- Thumb key for driving a toy robot from its hand-held remote; its shape shows the direction. Four to a remote, 400,000 a year.
- Heights are from the remote's seam. In plan, y runs from the key's base toward its tip.
- The shell's face is at 8.4 and its inner side at 5.4. The arrow-shaped hole is 20.5 wide, from y -0.2 to 15.
- A second key points the opposite way, with its base 2.1 mm from this one's.
- A silicone dome with a 3 mm tip pushes up at y 5.8; its tip rests at 7.85. It yields at about 1.6 N and gives 0.7 mm of travel.
- The key must stay above the face when pressed, and must not come out through the hole.
- It goes in from inside the shell. Small, sweaty hands.

The thumb finds this key by feel, so I let it stand 1.6 mm above the face, its top edges bevelled. Fully pressed, it is still 0.9 mm proud. It is white ABS, injection moulded, about 20 by 14.8 mm, with 0.2 mm of play in its hole.

A flange under the shell keeps it in. It is 1.15 mm thick and 1 mm wide along the flanks. At the base it is only 0.5: two flanges of 1 mm would leave 0.1 mm between the opposed keys, and these leave 1.1. It stops short of the tip.

Underneath, the key is hollow up to 7.8, with walls of about 1.1 mm. The dome's tip bears on that ceiling with 0.05 mm of preload, so the key does not rattle. The top above it is 2.2 mm thick. The mould parts at the flange, and the gate is there too, where the shell hides both marks.

The part in CadQuery (millimetres):

```python
"""Arrow key."""

import math
import cadquery as cq

DRAFT = 1.0
REMOTE_CEILING = 5.4
ARROW = [(0, 16.6, 4), (6.6, 9.6, 20), (11.4, 0, 2.2)]
ARROW_Z = 10
KEY_CEILING = 7.8
KEY_FLANGE = 1.15


def both(half):
    """A symmetric outline from its right half."""
    return [*half, *((-x, *rest) for x, *rest in reversed(half) if x)]


def outline(corners, inset=0.0, z=0.0):
    """The closed line through rounded convex corners, moved inward by inset."""
    spots = [cq.Vector(x, y, z) for x, y, _ in corners]
    ways = [(b - a).normalized() for a, b in zip(spots, spots[1:] + spots[:1])]
    arcs = []
    for k, (x, y, r) in enumerate(corners):
        a, b = ways[k - 1], ways[k]
        turn = a.getAngle(b)
        moved = spots[k] + (b - a) * (inset / math.sin(turn))
        run = (r - inset) * math.tan(turn / 2)
        arcs.append((moved - a * run, a, moved + b * run))
    edges = []
    for arc, after in zip(arcs, arcs[1:] + arcs[:1]):
        edges.append(cq.Edge.makeTangentArc(*arc))
        edges.append(cq.Edge.makeLine(arc[2], after[0]))
    return cq.Wire.assembleEdges(edges)


def slope(angle):
    return math.tan(math.radians(angle))


def stepped(corners, *levels):
    """A ruled loft of one outline through levels (z, inset)."""
    wires = [outline(corners, inset, z) for z, inset in levels]
    return cq.Workplane(obj=cq.Solid.makeLoft(wires, True))


arrow = both(ARROW)
bevel = 1.3
base = REMOTE_CEILING - KEY_FLANGE

cap = stepped(
    arrow,
    (base, 0),
    (ARROW_Z - bevel, 0.06),
    (ARROW_Z - bevel * 0.35, bevel * 0.5),
    (ARROW_Z, bevel * 1.3),
)
room = stepped(
    arrow,
    (base - 1, 1.1 - (KEY_CEILING - base + 1) * slope(DRAFT)),
    (KEY_CEILING, 1.1),
)
flange = stepped(arrow, (base, -1), (REMOTE_CEILING, -1)).intersect(
    cq.Workplane("XY", origin=(0, -0.5, 0)).box(30, 14.5, 9, centered=(True, False, False))
)

result = cap.union(flange).cut(room)
```
